This is the lower body of a rack for oily punch tools. It hangs between two rails or stands on a bench, and carries a wooden board on top. Datum: centre of the plane the board rests on, z up, front at -y.

- Board: edges out to y ±71; belly 121 wide, 6.5 deep. Catches in both belly sides at x ±150 are 26 long, with tops at z -2, in mortises 41 long and 4.5 deep.
- The board snaps on and comes off by hand, and also lifts the tray.
- Rails: 126 apart, 5 thick; 110 clear below their tops; 560 long.
- A locking tongue, 20 wide and 2.5 thick, top at z -7, swings about (0, -48) with a reach of 19 and passes the front.
- A pad 540 x 120 x 3 lies flat inside.
- Load: 230 N on the floor.
- Holds 1 litre of oil, level.
- Hands reach under the board's ends.
- 2,000 a year; no costly tooling.

Laser-cut 1 mm DC01, folded on a press brake, needs no dies of its own at 2,000 a year. Welded corners and end lips 22 high hold about 1.4 litres, and leave the ends open above for hands.

Walls 124 outside pass between the rails with 1 a side. Their tops fold outward to 142, to hang on the rails and carry the board.

Two hooks a wall, 40 long, fold inward over the catches. Their tips stand at y ±57.5, a bite of 3, and they clear the catch tops by 0.5. Each carries 58 N when the board lifts the loaded tray. The tall, thin walls spring out to let the board in. Flanges are parted for 44 at each hook, since the two fold opposite ways.

The tongue's tip meets the wall's inner face 13.9 to one side of its axis, so the slot, centred on the axis, is 30 long. Its height of 4 leaves 0.75 above and below the tongue.

CAD program (FreeCAD, mm):

```python
"""Tray. The origin is the centre of the floor's underside; the plane the board rests on is at z = 97.5."""

import math

import FreeCAD as App
import Part
from FreeCAD import Vector

LENGTH, WIDTH, BOARD_T = 550, 142, 15
BOARD_Z = 91
REBATE_H = 6.5
BELLY_PLAY = 0.5  # a side, between the tray's walls
SHEET_T, BEND_R = 1, 1
TRAY_W = 124  # over the walls
KINK_Z, END_LEAN = 70, 4  # below the kink the ends draw in towards the floor
LIP_H = 22  # the lips close on the walls' ends and are welded to them, oil-tight to this height
CORNER_R = 1  # on the flanges, where hands meet them
SLOT_L, SLOT_H = 30, 4  # reaches 0.75 above and below the tongue, to clear it over the brake's tolerance
HOOK_X, HOOK_L, HOOK_R = 150, 40, 0.5
HOOK_BITE, HOOK_PLAY = 3, 0.5  # into the belly; above, below and at each end
HOOK_RELIEF = 2  # the flange is parted at each hook, since the brake folds them opposite ways
TONGUE_T = 2.5
TONGUE_GAP = 0.5  # under the board
BOARD_TOP = BOARD_Z + BOARD_T
TRAY_H = BOARD_Z + REBATE_H
BELLY_W = TRAY_W - 2 * (SHEET_T + BELLY_PLAY)
WALL_Y = (TRAY_W - SHEET_T) / 2
MID_R, OUTER_R = BEND_R + SHEET_T / 2, BEND_R + SHEET_T
HOOK_TIP_Y, HOOK_TOP = BELLY_W / 2 - HOOK_BITE, TRAY_H - HOOK_PLAY
SPINDLE_L = BOARD_T + TONGUE_GAP
SHOULDER_Z = BOARD_TOP - SPINDLE_L
TONGUE_Z = SHOULDER_Z - TONGUE_T
SLOT_Z = TONGUE_Z + TONGUE_T / 2

ORIGIN = Vector(0, 0, 0)
X_AXIS, Y_AXIS = Vector(1, 0, 0), Vector(0, 1, 0)


def wall_end(z):
    """Where the slanted end of a tray wall lies at height z."""
    return LENGTH / 2 - (KINK_Z - z) * math.tan(math.radians(END_LEAN))


def trough(inset):
    """The pan's outer block, or its cavity when inset by the sheet, rounded along the floor."""
    draw_in = SHEET_T - inset / math.cos(math.radians(END_LEAN))
    top = LIP_H + inset
    low_x, top_x = wall_end(inset) + draw_in, wall_end(top) + draw_in
    y = TRAY_W / 2 - inset
    points = [
        Vector(-low_x, -y, inset),
        Vector(low_x, -y, inset),
        Vector(top_x, -y, top),
        Vector(-top_x, -y, top),
    ]
    block = Part.Face(Part.makePolygon(points + points[:1])).extrude(Vector(0, 2 * y, 0))
    floor_edges = [e for e in block.Edges if e.CenterOfMass.z < inset + 0.01]
    return block.makeFillet(OUTER_R - inset, floor_edges)


def bent_sheet(foot, mid_z, tip_y, x, length):
    """Sheet that rises in the wall from foot and is folded at mid_z towards tip_y."""
    side = 1 if tip_y > WALL_Y else -1
    t = SHEET_T / 2
    bend_y, bend_z = WALL_Y + side * MID_R, mid_z - MID_R
    centre = Vector(x, bend_y, bend_z)
    halfway = Vector(0, -side * math.sqrt(0.5), math.sqrt(0.5))
    back, front = WALL_Y - side * t, WALL_Y + side * t
    a = [Vector(x, back, foot), Vector(x, back, bend_z),
         Vector(x, bend_y, mid_z + t), Vector(x, tip_y, mid_z + t)]
    b = [Vector(x, front, foot), Vector(x, front, bend_z),
         Vector(x, bend_y, mid_z - t), Vector(x, tip_y, mid_z - t)]
    wire = Part.Wire([
        Part.LineSegment(a[0], a[1]).toShape(),
        Part.Arc(a[1], centre + halfway * OUTER_R, a[2]).toShape(),
        Part.LineSegment(a[2], a[3]).toShape(),
        Part.LineSegment(a[3], b[3]).toShape(),
        Part.LineSegment(b[3], b[2]).toShape(),
        Part.Arc(b[2], centre + halfway * BEND_R, b[1]).toShape(),
        Part.LineSegment(b[1], b[0]).toShape(),
        Part.LineSegment(b[0], a[0]).toShape(),
    ])
    return Part.Face(wire).extrude(Vector(length, 0, 0))


def both_ends(shapes):
    """The shapes and their mirror images at the tray's other end."""
    return shapes + [s.mirror(ORIGIN, X_AXIS) for s in shapes]


flange, hook = TRAY_H - SHEET_T / 2, HOOK_TOP - SHEET_T / 2

# floor, end lips and the foot of the walls, with the four corners welded shut
pan = trough(0).cut(trough(SHEET_T))

# a wall, with its outward flange up to the rim
rim_y = WIDTH / 2 - 2 * CORNER_R
wall = bent_sheet(LIP_H, flange, rim_y, -LENGTH / 2, LENGTH)

# slanted end, and the hook's gap and reliefs
slant = Part.Face(Part.makePolygon([
    Vector(wall_end(LIP_H), 0, LIP_H),
    Vector(LENGTH / 2, 0, LIP_H),
    Vector(LENGTH / 2, 0, KINK_Z),
    Vector(wall_end(LIP_H), 0, LIP_H),
])).extrude(Vector(0, WIDTH / 2, 0))

hook_x0, hook_x1 = HOOK_X - HOOK_L / 2, HOOK_X + HOOK_L / 2
gap_x0, gap_x1 = hook_x0 - HOOK_RELIEF, hook_x1 + HOOK_RELIEF
gap_z0, gap_z1 = HOOK_TOP - OUTER_R, HOOK_TOP + OUTER_R
relief_r = HOOK_RELIEF / 2
p = [
    Vector(gap_x0, 0, gap_z1),
    Vector(gap_x0, 0, gap_z0),
    Vector(hook_x0, 0, gap_z0),
    Vector(hook_x1, 0, gap_z0),
    Vector(gap_x1, 0, gap_z0),
    Vector(gap_x1, 0, gap_z1),
]
gap = Part.Face(Part.Wire([
    Part.LineSegment(p[0], p[1]).toShape(),
    Part.Arc(p[1], Vector(gap_x0 + relief_r, 0, gap_z0 - relief_r), p[2]).toShape(),
    Part.LineSegment(p[2], p[3]).toShape(),
    Part.Arc(p[3], Vector(gap_x1 - relief_r, 0, gap_z0 - relief_r), p[4]).toShape(),
    Part.LineSegment(p[4], p[5]).toShape(),
    Part.LineSegment(p[5], p[0]).toShape(),
])).extrude(Vector(0, WIDTH / 2, 0))
wall = wall.cut(both_ends([slant, gap]))

# inward hook
tongue = bent_sheet(BOARD_Z, hook, HOOK_TIP_Y, hook_x0, HOOK_L)
tip_edges = [e for e in tongue.Edges
             if e.CenterOfMass.y < HOOK_TIP_Y + 0.01 and e.BoundBox.XLength < 0.01]
parts = [tongue.makeFillet(HOOK_R, tip_edges)]

# rim of the flange, rounded at both corners of each half length
for x0, x1 in ((0, gap_x0), (gap_x1, LENGTH / 2)):
    rim = Part.makeBox(x1 - x0, WIDTH / 2 - rim_y, SHEET_T, Vector(x0, rim_y, TRAY_H - SHEET_T))
    corners = [e for e in rim.Edges
               if e.CenterOfMass.y > WIDTH / 2 - 0.01 and e.BoundBox.XLength < 0.01]
    parts.append(rim.makeFillet(CORNER_R, corners))

wall = wall.multiFuse(both_ends(parts))
tray = pan.multiFuse([wall, wall.mirror(ORIGIN, Y_AXIS)])

# slot for the tongue
slot = Part.makeBox(SLOT_L, SHEET_T, SLOT_H, Vector(-SLOT_L / 2, -TRAY_W / 2, SLOT_Z - SLOT_H / 2))
tray = tray.cut(slot).removeSplitter()

result = tray
Part.show(result)
```
